Four fixing points join the ABS top cover of a lab robot to its housing at the ends, so 1,600 are needed a year. Each one sits inside, out of sight.

- Datum: the axis of a horizontal M3 x 8 countersunk screw, which comes through a housing wall 2.4 mm thick.
- The wall's inner face is upright and flat.
- The cover's flat underside lies 20.5 mm above the axis. The part belongs to the cover and lifts off with it.
- A ledge in the housing lies 5.5 mm below the axis; at one end of the machine a metal tray begins 12.6 mm in from the wall.
- The cover comes off for service, so the screw is undone now and then.
- Load: if someone lifts the machine by its cover, 25 N downward at the wall face.
- Indoors, dry.

The cover is ABS, so a block of ABS can be solvent-bonded to it without a screw showing on top. Square bar, 12 x 12 mm, sawn to 25.5 mm, reaches from the cover's underside to 5 mm below the screw axis, half a millimetre clear of the ledge. A separate block also keeps the formed cover at one wall thickness.

The 25 N acts at the wall face, 6 mm off the block's middle. At the bond that gives 25 / 144 + 150 / 288 = 0.7 MPa at the edge, which a good ABS joint carries easily.

Threads cut in ABS wear when a screw is undone repeatedly, so a 4 mm hole, 8 mm deep, takes a knurled M3 insert 6 mm long. The screw reaches 5.6 mm past the wall, so it uses nearly all of the insert. At least 3 mm of plastic stays round the hole.

The part in build123d (millimetres):

```python
"""End boss. x = 0 lies against the housing wall; z = 0 is the block's lower end, 5 mm under the screw's axis."""

from build123d import *

DECK_WALL = 4
DECK_Z = 112
BAND_SCREW_Z = 87.5
BOSS = 12
BOSS_Z = 82.5
X = Vector(1, 0, 0)
SINKS = (Align.CENTER, Align.CENTER, Align.MAX)


def spots(points, out, frame=Location()):
    """A place at each point, its z along out."""
    return [frame * Plane(p, z_dir=out).location for p in points]


def drill(points, out, d, depth):
    with Locations(*spots(points, out)):
        Cylinder(d / 2, depth, align=SINKS, mode=Mode.SUBTRACT)


def block(xs, ys, zs, mode=Mode.ADD):
    with Locations((xs[0], ys[0], zs[0])):
        Box(xs[1] - xs[0], ys[1] - ys[0], zs[1] - zs[0], align=Align.MIN, mode=mode)


def either_side(size):
    return (-size / 2, size / 2)


top = DECK_Z

with BuildPart() as boss:
    block((-BOSS, 0), either_side(BOSS), (0, top - DECK_WALL - BOSS_Z))
    drill([(0, 0, BAND_SCREW_Z - BOSS_Z)], X, 4, 8)

result = boss.part
```
